In a toy drone, a motor lying on its side drives an upright rotor shaft at a fifth of its speed. This wheel is the driven gear. Heights are from the motor's axis, which crosses the rotor's axis.

- Pinion: nylon, 9 teeth, module 0.3, 20°, profile shift 0.2, tip diameter 3.4 mm. It reaches from 5.3 to 8.3 mm from the rotor axis, and the wheel lies above it.
- Shaft: 1.5 mm steel, knurled at the wheel, which must stay on it for good.
- Bushes, 3 mm across: the lower one's top is at -2.6, the upper one's underside at 3.8. The wheel takes the rotor's lift of 0.5 N, and the rotor's weight at rest must not come onto the teeth.
- Housing: 15.6 mm bore, roof at 5.2.
- Up to 8,400 rpm and 10 mN·m, without grease.
- 800,000 a year.

Five to one on a 9-tooth pinion means 45 teeth. Acetal runs dry against nylon, and moulding gives the face teeth at no extra cost per piece, all formed by one half of the mould.

The teeth run from 6.5 to 7.35 mm radius. Inside 6.34 mm the pinion would roll below its base circle, where it has no involute to mesh with. The disc is 14.8 mm across, which leaves 0.4 mm to the housing all round.

The wheel's hub doubles as the thrust bearing. It fills the space between the bushes but for 0.05 mm at each end. In flight it rises against the upper bush. At rest it lands on the lower one while the teeth still have about 0.05 mm of root clearance.

The bore is 1.48 mm and is pressed over the knurl, which carries the torque. The web is 0.9 mm thick, with five 2.6 mm holes that save weight.

The model, in CadQuery:

```python
"""Crown wheel. Its hub takes the lift on the upper bush, and lands on the lower one while the teeth still have half of their root clearance.
Here z = 0 lies 6 mm below the motor's axis."""

import math
import cadquery as cq


class MOTOR:
    z = 6


class GEAR:
    module, pinion, crown, shift = 0.3, 9, 45, 0.2
    backlash, dedendum = 0.08, 1.35
    inner, outer = 6.5, 7.35


class BUSH:
    long, low, high, end_play = 2, 1.4, 9.8, 0.05


class SHAFT:
    d = 1.5


PINION_BASE = GEAR.module * GEAR.pinion / 2 * math.cos(math.radians(20))
PITCH_PLANE = GEAR.module * (GEAR.pinion / 2 + GEAR.shift)  # of the crown wheel, over the motor's axis
CROWN_ROOT = MOTOR.z + PITCH_PLANE + GEAR.dedendum * GEAR.module


def pinion_half_angle(radius):
    """Half the angle that a pinion tooth takes at this radius (involute, 20 degrees)."""
    involute = lambda a: math.tan(a) - a
    pressure = math.radians(20)
    return (math.pi / 2 + 2 * GEAR.shift * math.tan(pressure)) / GEAR.pinion + involute(pressure) - involute(math.acos(min(PINION_BASE / radius, 1)))


def crown_tooth():
    """A face-gear tooth on +x: at each radius the rack tooth that meshes with the pinion there."""
    ends = []
    for r in (GEAR.inner, GEAR.outer):
        rolling = r * GEAR.pinion / GEAR.crown
        lean = math.tan(math.acos(PINION_BASE / rolling))
        half = math.pi * r / GEAR.crown - rolling * pinion_half_angle(rolling) - GEAR.backlash / 2
        heights = (PITCH_PLANE - 0.85 * GEAR.module, CROWN_ROOT - MOTOR.z + 0.05)
        side = [(half + (h - rolling) * lean, MOTOR.z + h) for h in heights]
        points = [(r, y, z) for y, z in side] + [(r, -y, z) for y, z in reversed(side)]
        ends.append(cq.Wire.makePolygon([cq.Vector(*p) for p in points], close=True))
    return cq.Solid.makeLoft(ends, True)


low, top, web, bore = BUSH.low + BUSH.long + BUSH.end_play, BUSH.high - BUSH.end_play, CROWN_ROOT + 0.9, SHAFT.d / 2 - 0.01
wheel = (
    cq.Workplane("XZ")
    .polyline([(bore, low), (1.55, low), (1.6, CROWN_ROOT), (GEAR.outer + 0.05, CROWN_ROOT), (GEAR.outer + 0.05, web), (1.6, web), (1.4, top),
        (bore + 0.2, top), (bore, top - 0.2)])
    .close()
    .revolve(360, (0, 0, 0), (0, 1, 0))
)
teeth = cq.Workplane("XY").polarArray(0, 0, 360, GEAR.crown).eachpoint(crown_tooth())
holes = cq.Workplane("XY").polarArray(4, 0, 360, 5).circle(2.6 / 2).extrude(12)

result = wheel.union(teeth).cut(holes)
```
